This piece closes the front of a 40 mm DC motor, carries its stationary magnet and bolts to the machine. Distances run rearward from the mounting face.
- Machine: six M3 screws on a 22 mm circle, entering up to 4.5 mm.
- Front bearing: 13 mm across, 5 mm wide, standing 1 mm proud. Only its outer ring may be touched; the inner ring is 8.2 mm across.
- Steel housing: recess 37.1 mm across to 1.5 mm, then bore 31.8 mm. Its keyway, 2.1 mm wide, lies at 147.4° from one of the screws and ends at 5 mm.
- Support tube: 9.98 mm outside, from 4.7 mm.
- Magnet: 26 mm across, from 10 mm, with a keyway at the same 147.4°, 1.5 mm deep.
- Spinning copper cup: 26.8 mm inside, from 6 mm.
- Both keyways take 2 x 4 mm dowels.
- Loads: 31 N at the bearing, 1.6 N m of magnet reaction, 113 °C.
- 10,000 a year.

The flange must hold bearing, magnet and housing on one axis without drawing flux from the magnet's end. That rules out steel, so it is turned from aluminium, with bearing seat, tube seat and spigot cut in one chucking.

The 37 mm face is 1.5 mm thick and stops on the housing's shoulder. Behind it a 31.84 mm spigot presses into the 31.8 mm bore and ends at 5.5 mm, clear of the cup. A 26 mm pedestal then reaches to 10 mm inside the cup, with the same 0.4 mm of air as the magnet.

The bearing seat is 13.02 mm across and 4 mm deep, which leaves 1 mm of the bearing proud. An 11.4 mm relief behind it keeps the inner ring free. The M3 threads are 5 mm deep and blind, so no screw can reach the winding. Two 1.98 mm holes, 2.8 mm deep, grip the dowels and leave 1.2 mm standing out for the keyways.

The part in CadQuery (millimetres):

```python
"""Front flange."""

import math
import cadquery as cq

LEAD_IN = 0.3
GAP_BORE = 31.8
FACE_D = 37
FACE_THICK = 1.5
SPIGOT_D = GAP_BORE + 0.04  # pressed into the housing and bonded at the shoulder
SPIGOT_END = 5.5
PEDESTAL_D = 26
FLANGE_LENGTH = 10
MOUNT_HOLES, MOUNT_CIRCLE = 6, 22
MOUNT_THREAD, MOUNT_PITCH = 3, 0.5  # ISO 261 M3
MOUNT_THREAD_DEPTH, MOUNT_DRILL_DEPTH = 5, 5.9  # blind, so that no screw reaches the winding
BEARING_D = 13
BEARING_WIDTH = 5
SEAT_D = BEARING_D + 0.02  # room for the bond round the outer ring
BEARING_PROUD = 1
FRONT_SEAT_END = BEARING_WIDTH - BEARING_PROUD
RELIEF_D, RELIEF_DEPTH = 11.4, 0.5  # shoulders touch the outer ring only
TUBE_SEAT = 10
TRACK_D = 14
PIVOT_R = 13
NOSE_ANGLE = math.degrees(math.acos(TRACK_D / 2 / PIVOT_R))  # the line of the magnet's poles
KEY_LINE = NOSE_ANGLE + 90
DOWEL_LENGTH = 4
DOWEL_PROUD = 1.2
DOWEL_HOLE = 1.98
MAGNET_DOWEL_R, HOUSING_DOWEL_Z = 9.5, 3.6


def polar(radius, angle, z=0):
    return cq.Vector(radius * math.cos(math.radians(angle)), radius * math.sin(math.radians(angle)), z)


def lean(height, angle):
    """What a sloping surface moves over this length; here it gives the depth of the drill's point."""
    return height * math.tan(math.radians(angle))


def turned(*corners):
    """A round piece, from the corners of its section as (diameter, z)."""
    return cq.Workplane("XZ").polyline([(d / 2, z) for d, z in corners]).close().revolve(360, (0, 0), (0, 1))


def rims(piece, *corners):
    """The circular edges at these corners (diameter, z)."""
    return piece.edges("%CIRCLE").filter(
        lambda e: any(abs(e.radius() - d / 2) < 1e-3 and abs(e.Center().z - z) < 1e-3 for d, z in corners))


def dowel_places():
    """The planes from which the flange's two dowels stand out: the spigot's side, and the magnet's seat."""
    return (
        cq.Plane(polar(SPIGOT_D / 2, KEY_LINE, HOUSING_DOWEL_Z), (0, 0, 1), polar(1, KEY_LINE)),
        cq.Plane(polar(MAGNET_DOWEL_R, KEY_LINE, FLANGE_LENGTH), (1, 0, 0), (0, 0, 1)),
    )


relief_end = FRONT_SEAT_END + RELIEF_DEPTH
flange = turned(
    (SEAT_D, 0), (FACE_D, 0), (FACE_D, FACE_THICK), (SPIGOT_D, FACE_THICK), (SPIGOT_D, SPIGOT_END),
    (PEDESTAL_D, SPIGOT_END), (PEDESTAL_D, FLANGE_LENGTH), (TUBE_SEAT, FLANGE_LENGTH), (TUBE_SEAT, relief_end),
    (RELIEF_D, relief_end), (RELIEF_D, FRONT_SEAT_END), (SEAT_D, FRONT_SEAT_END))
flange = rims(
    flange, (SEAT_D, 0), (FACE_D, FACE_THICK), (SPIGOT_D, SPIGOT_END), (TUBE_SEAT, FLANGE_LENGTH)).chamfer(LEAD_IN)

core = MOUNT_THREAD - MOUNT_PITCH
mount_hole = turned(
    (0, 0), (MOUNT_THREAD, 0), (MOUNT_THREAD, MOUNT_THREAD_DEPTH), (core, MOUNT_THREAD_DEPTH),
    (core, MOUNT_DRILL_DEPTH), (0, MOUNT_DRILL_DEPTH + lean(core / 2, 20))).val()
flange = flange.cut(
    cq.Workplane("XY")
    .polarArray(MOUNT_CIRCLE / 2, 0, 360, MOUNT_HOLES)
    .eachpoint(lambda loc: mount_hole.moved(loc)))

for place in dowel_places():
    flange = flange.cut(cq.Workplane(place).circle(DOWEL_HOLE / 2).extrude(-(DOWEL_LENGTH - DOWEL_PROUD)))

result = flange
```
